Two short axles, one from each side, hang a robot's wrist housing on the tip of its upper arm. Distances count outward from the arm's middle plane. A tapered roller bearing of 40 mm bore sits in the arm from 32 to 51 mm, followed by a 0.5 mm shim that sets its preload and a lip seal that ends at 58 mm and runs on a 50 mm track. The housing's cheek stands from 62 to 104 mm, with a 50 mm bore and four M6 threads on a 68 mm circle in its outer face. A sealing cap fills the arm's bore inside 32 mm. The axle takes 15 kN across at the bearing in steady work and 42 kN in an emergency stop, without working loose. The plant is hosed nightly; 800 a year.

A reversing load would soon wear a sliding fit loose, so the axle is pressed into the cheek. The 42 mm long seat is 50.06 mm across in a 50 mm bore. Dry ice would shrink it by 0.1%, or 0.05 mm, which is too little. Liquid nitrogen shrinks it by 0.2%, or 0.10 mm, and leaves 0.04 mm of play, so it goes in chilled that way, without force on the bearings. The wrist then stays still until the seal's lip has thawed.

I turn it from 42CrMo4. The bearing's seat is 40 mm and starts at 33 mm, 1 mm clear of the cap. A shoulder at 51.5 mm meets the shim, and the 50 mm step beyond it is the seal's track.

In the stop case the load acts 20.5 mm from the cheek: 42 kN × 20.5 / 12,270 mm³ = 70 MPa. At the shoulder it is 67 MPa.

An 84 mm flange, 11 mm thick, rests on the cheek and fixes the depth, so that the shim alone decides the preload. Four M6 screws hold it, their heads sunk 6 mm.

The part in CadQuery (millimetres):

```python
"""Wrist stub."""

import cadquery as cq

PLAY = 0.02
PRESS = 0.02
CLEAR = {4: 4.5, 5: 5.5, 6: 6.6, 8: 9, 10: 11, 12: 13.5, 16: 17.5, 20: 21, 24: 25}
SHIM = 0.5
SEAL_WIDTH = 7
TIP_OUT = 58
WRIST_FORK_FACES = (62, 104)
WRIST_SEAT = 50
STUB_FIT = WRIST_SEAT / 2 + 1.5 * PRESS  # the stubs go into the fork chilled, and are jacked out from between the end caps
SHOULDER = TIP_OUT - SEAL_WIDTH + SHIM
STUB = [
    (0, 33),
    (20 - 1, 33),
    (20, 33 + 1),
    (20, SHOULDER),
    (25 - PLAY - 1, SHOULDER),
    (25 - PLAY, SHOULDER + 1),
    (25 - PLAY, WRIST_FORK_FACES[0] - 1),
    (STUB_FIT, WRIST_FORK_FACES[0]),
    (STUB_FIT, WRIST_FORK_FACES[1]),
    (42, WRIST_FORK_FACES[1]),
    (42, 115 - 1.5),
    (42 - 1.5, 115),
    (0, 115),
]

result = (
    cq.Workplane("XZ")
    .polyline(STUB)
    .close()
    .revolve(360, (0, 0, 0), (0, 1, 0))
    .faces(">Z")
    .workplane(origin=(0, 0, 115))
    .polarArray(34, 45, 360, 4)
    .cboreHole(CLEAR[6], 11, 6)
)
```
